A scanning lidar of 75 g looks out through a slot in a floor robot's nose, and this part is the floor of that slot. With x to the left, y rearward and z up from the floor, the lidar's 34 mm body stands at (0, -137); its two ears, at (±14, -154), have their upper faces at z 68, its head turns from z 78.1 up and its beam is at z 86.5. Support comes from two posts at (±54, -147) with tops at z 71 and two housings at (±129.5, -77.5) with tops at z 74, columns 10.6 mm across pass at (±93.5, -65), the slot's rear wall, 1.8 mm thick at its foot, comes down to z 77 along the line (-171, -28), (-22, -116), (22, -116), (171, -28), and a bumper of 180 mm inside radius can push two thin fins at x ±61 back to y -164.4; 200,000 are needed a year.

The deck must carry the lidar, stay under its beam and keep clear of the bumper. It is a 2.4 mm plate injection moulded in PC-ABS, with its top at z 77, 1.1 mm below the turning head. The lidar hangs from two bosses that reach down to z 68, and its body passes a 35 mm hole.

At the front posts the plate dips into cups, so the screw heads lie below the surface. At the housings, 0.6 mm pads make up the height, and the heads are sunk by 1.2 mm; what still stands up is far below the beam. The edge has a radius of 174 mm, which alone would clear the pushed fins by only 1 mm; a 22 mm wide notch at each fin widens that to about 7 mm. The rear edge follows the slot's rear wall about 3 mm behind its line, so the wall's whole foot stands over the plate. Round bites clear the two columns.

All features point up or down, so a two-plate mould without slides is enough.

CAD program (FreeCAD, mm):

```python
"""Lidar deck. The floor of the lidar slot."""

from math import asin, degrees, radians, tan

import FreeCAD as App
import Part
from FreeCAD import Vector

SIDES = (1, -1)  # left, right
WALL, THIN, DRAFT = 2.4, 2.0, 0.6
PILOT, CLEAR, BOSS = 2.3, 3.3, 6.4  # for 2.9 thread-forming screws
PILOT_DEPTH = 9
NOSE_POSTS = [(s * 93.5, -65) for s in SIDES]
SLOT_POST = 61
LIDAR, LIDAR_DECK_Z, LIDAR_FLANGE_Z = (0, -137), 77, 68
LIDAR_SCREWS = [(s * 14, -154) for s in SIDES]
DECK_POSTS, DECK_POST_Z, DECK_PADS, DECK_SINK = [(s * 54, -147) for s in SIDES], 71, [(s * 129.5, -77.5) for s in SIDES], 1.2
V_WALL = [(-171, -28), (-22, -116), (22, -116), (171, -28)]
WELL_TOP = 74


def block(x0, x1, y0, y1, z0, z1, r):
    """A box with rounded upright edges."""
    box = Part.makeBox(x1 - x0, y1 - y0, z1 - z0, Vector(x0, y0, z0))
    return box.makeFillet(r, [e for e in box.Edges if e.BoundBox.ZLength > (z1 - z0) / 2])


def rod(d, z0, z1, at=(0, 0), draft=0):
    """A round rod from z0 up to z1; it narrows on the way by the draft."""
    base = Vector(at[0], at[1], z0)
    if draft:
        return Part.makeCone(d / 2, d / 2 - (z1 - z0) * tan(radians(draft)), z1 - z0, base)
    return Part.makeCylinder(d / 2, z1 - z0, base)


def boss(at, top, root, d=BOSS):
    return rod(d, top, root, at, -DRAFT)


def pilot(at, z, d=PILOT, depth=PILOT_DEPTH):
    return rod(d + 0.06, z, z + depth, at, 0.5)


def cup(at, floor, mouth):
    """The outside and the inside of a well in which a screw's head sinks."""
    return rod(10.4, floor, mouth - 1, at, -DRAFT), [rod(6.8, floor + THIN, mouth, at, -DRAFT), rod(CLEAR, floor, floor + THIN, at)]


under, wells = LIDAR_DECK_Z - WALL, [cup(p, DECK_POST_Z, LIDAR_DECK_Z) for p in DECK_POSTS]

points = [(-190, -200), (190, -200)]
points += [(x * 190 / 171, y + 14) if abs(x) > 100 else (x, y + 3) for x, y in V_WALL[::-1]]
outline = Part.makePolygon([Vector(x, y, under) for x, y in points + points[:1]])
deck = rod(2 * 174, under, LIDAR_DECK_Z).common(Part.Face(outline).extrude(Vector(0, 0, WALL)))

features = [w[0] for w in wells] + [boss(p, LIDAR_FLANGE_Z, under + 1) for p in LIDAR_SCREWS]
# Two sunk screws hold its sides on the wheel housings
features += [rod(9, WELL_TOP, under, p) for p in DECK_PADS]
deck = deck.fuse(features).removeSplitter()

holes = [rod(CLEAR, WELL_TOP, LIDAR_DECK_Z, p) for p in DECK_PADS]
holes += [rod(6.4, LIDAR_DECK_Z - DECK_SINK, LIDAR_DECK_Z, p) for p in DECK_PADS]
holes += [rod(11.6, under, LIDAR_DECK_Z, p) for p in NOSE_POSTS]
holes += [f for w in wells for f in w[1]]
holes += [pilot(p, LIDAR_FLANGE_Z) for p in LIDAR_SCREWS]
holes.append(rod(35, under, LIDAR_DECK_Z, LIDAR))
for s in SIDES:
    slot = block(-11, 11, -180, -168, under, LIDAR_DECK_Z, 3)
    slot.rotate(Vector(0, 0, 0), Vector(0, 0, 1), s * degrees(asin(SLOT_POST / 180)))
    holes.append(slot)

result = deck.cut(holes).removeSplitter()
Part.show(result)
```
